- Holds two antennas behind a racing quadcopter's tail and lets them survive crashes.
- Datum: the deck's top face, midway between two posts, mm.
- Posts at x = ±9.5: 6 across up to a height of 6, narrowing to 4.8 at 7.5, and 6 across again at the top. The mount goes on from above, before the top plate.
- The deck ends 6 behind the posts.
- A video transmitter stands on the deck ahead of the posts. Its metal case is 27 wide and 6 high, and its rear face lies 4.5 ahead of the posts' axes.
- Radio antenna: a bar 142 long lying crosswise, 13.5 behind and 4.3 up. Its middle is 4 across, and it weighs 3.4 g. Two 2.5 wide ties secure it.
- Video antenna: upright, 25 behind, to keep it clear of the body. Its cap is 11 across and 14 high, 1.4 g. The lead leaves downward and its plug must pass through the mount.
- Full thrust is about 8 g.
- Outdoors, 1,000 a year.

At 8 g the two antennas weigh under 0.4 N, so strength is easy. What matters is that the mount gives in a crash and grips without screws. TPU does both, and it is injection moulded.

Two sleeves, 8 mm high, are 0.3 mm tighter than the posts. That grip holds the mount down. Near the top their bore closes into the posts' waist, and if the mount works upward, this lip meets the posts' wide upper ends.

The transmitter's case limits how thick the sleeves can be. At 9.4 mm across the foot they would reach 4.7 mm ahead of the posts' axes, 0.2 mm into the case, and the posts stretch them a little further. So they are 8.4 mm across. That leaves a wall of 1.35 mm at the foot and, with the sleeve stretched, a gap of about 0.2 mm.

A 2.4 mm floor runs back from the sleeves, with ribs 3 mm high to stop it drooping. Two clips take the radio antenna's bar. Their mouths are narrower than the bar, so it snaps in, and slots beside it let the ties pass through the floor.

The video antenna stands in a cup 8 mm high, with a 1.5 mm wall and a bore 0.3 mm under the cap's size. An 8 mm hole in its floor passes the plug. The outsides of sleeves, clips and cup taper slightly to leave the mould.

The model, in build123d:

```python
"""Tail mount. Two sleeves on the rear standoffs, two clips and the ties' slots for the T antenna, and a cup for the video antenna. Origin on the deck, between the standoffs."""

import math
from build123d import *

PLATE_T = 2.5
ARM_T = 5
ARM_Z = 5  # underside of the arms
DECK_Z = ARM_Z + ARM_T
DECK_TOP = DECK_Z + PLATE_T
STANDOFF_D = 6
STANDOFF_WAIST = 4.8
STANDOFF_END = 6
TAIL_POST = (9.5, 80)
SLEEVE_D, SLEEVE_H, MOUNT_T, SOFT_GRIP = 8.4, 8, 2.4, 0.3  # tail mount; the sleeves clear the video transmitter's case
CLIP_X, CLIP_W, CLIP_L, RIB_W, RIB_H = 8.5, 5, 6.8, 2, 3
ANTENNA_Y = 93.5
ANTENNA_Z = 16.8
ANTENNA_HUB = 4
ANTENNA_TIE_X = 3.8
STUBBY_Y = 105
STUBBY_D = 11
CUP_WALL, CUP_H, CUP_FLOOR, CUP_HOLE = 1.5, 8, 1.2, 8  # the antenna's plug passes the hole
TIE_SLOT = (3.2, 1.5)
ON_FLOOR = (Align.CENTER, Align.CENTER, Align.MIN)


def both_sides(x, y):
    return [(x, y), (-x, y)]


def mirrored(corners):
    return [(-x, y, r) for x, y, r in reversed(corners)]


def rounded(corners):
    """A face through corners (x, y, radius)."""
    with BuildSketch() as shape:
        area = sum(a[0] * b[1] - b[0] * a[1] for a, b in zip(corners, corners[1:] + corners[:1]))
        Polygon(*[c[:2] for c in (corners if area > 0 else corners[::-1])], align=None)
        for x, y, r in corners:
            if r:
                fillet(shape.vertices().sort_by_distance((x, y, 0))[0], r)
    return shape.sketch


def half_section(points):
    """The face (radius, z) that is revolved about z."""
    return Plane.XZ * rounded([(*p, 0)[:3] for p in points])


x, back, z, cup = TAIL_POST[0], ANTENNA_Y - TAIL_POST[1], ANTENNA_Z - DECK_TOP, STUBBY_Y - TAIL_POST[1]
edge = [(x + 2, -1, 0), (x + 2, back + CLIP_L / 2 + 1, 2), (STUBBY_D / 2, cup + 1, 0)]
bore, lip, cup_bore = (STANDOFF_D - SOFT_GRIP) / 2, (STANDOFF_WAIST + SOFT_GRIP) / 2, (STUBBY_D - SOFT_GRIP) / 2
with BuildPart() as sleeve_bore:  # its lip closes into the standoff's waist
    revolve(half_section([(0, 0), (bore, 0), (bore, STANDOFF_END + 0.4), (lip, STANDOFF_END + 1.2), (lip, SLEEVE_H), (0, SLEEVE_H)]), Axis.Z)
with BuildPart() as mount:
    extrude(rounded(edge + mirrored(edge)), MOUNT_T)
    with BuildSketch(Plane.XY.offset(MOUNT_T)):
        with Locations(both_sides(CLIP_X, back)):
            RectangleRounded(CLIP_W, CLIP_L, 0.5)
    extrude(amount=z - MOUNT_T + 2, taper=1)
    with BuildSketch(Plane.XY.offset(MOUNT_T)):  # ribs from the sleeves to the cup
        for side in (1, -1):
            with Locations((side * CLIP_X, back / 2)):
                Rectangle(RIB_W, back)
            with Locations((side * (CLIP_X + cup_bore) / 2, (back + cup) / 2)):
                Rectangle(RIB_W, cup - back - 2, rotation=side * math.degrees(math.atan2(CLIP_X - cup_bore, cup - back)))
    extrude(amount=RIB_H)
    with Locations(both_sides(x, 0)):
        Cone(SLEEVE_D / 2, SLEEVE_D / 2 - 0.2, SLEEVE_H, align=ON_FLOOR)
        add(sleeve_bore.part, mode=Mode.SUBTRACT)
    with Locations((0, cup)):
        Cone(cup_bore + CUP_WALL + 0.2, cup_bore + CUP_WALL, CUP_H, align=ON_FLOOR)
        Hole(CUP_HOLE / 2)
        with Locations((0, 0, CUP_FLOOR)):
            Cylinder(cup_bore, CUP_H, align=ON_FLOOR, mode=Mode.SUBTRACT)
    with BuildSketch(Plane.YZ):
        with Locations((back, z)):
            Circle((ANTENNA_HUB - SOFT_GRIP) / 2)
            Rectangle(ANTENNA_HUB - 3 * SOFT_GRIP, 4, align=(Align.CENTER, Align.MIN))
    extrude(amount=x + 3, both=True, mode=Mode.SUBTRACT)
    with BuildSketch():
        with Locations((0, back)), GridLocations(2 * ANTENNA_TIE_X, ANTENNA_HUB + TIE_SLOT[1], 2, 2):
            Rectangle(*TIE_SLOT)
    extrude(amount=MOUNT_T, mode=Mode.SUBTRACT)

result = mount.part
```
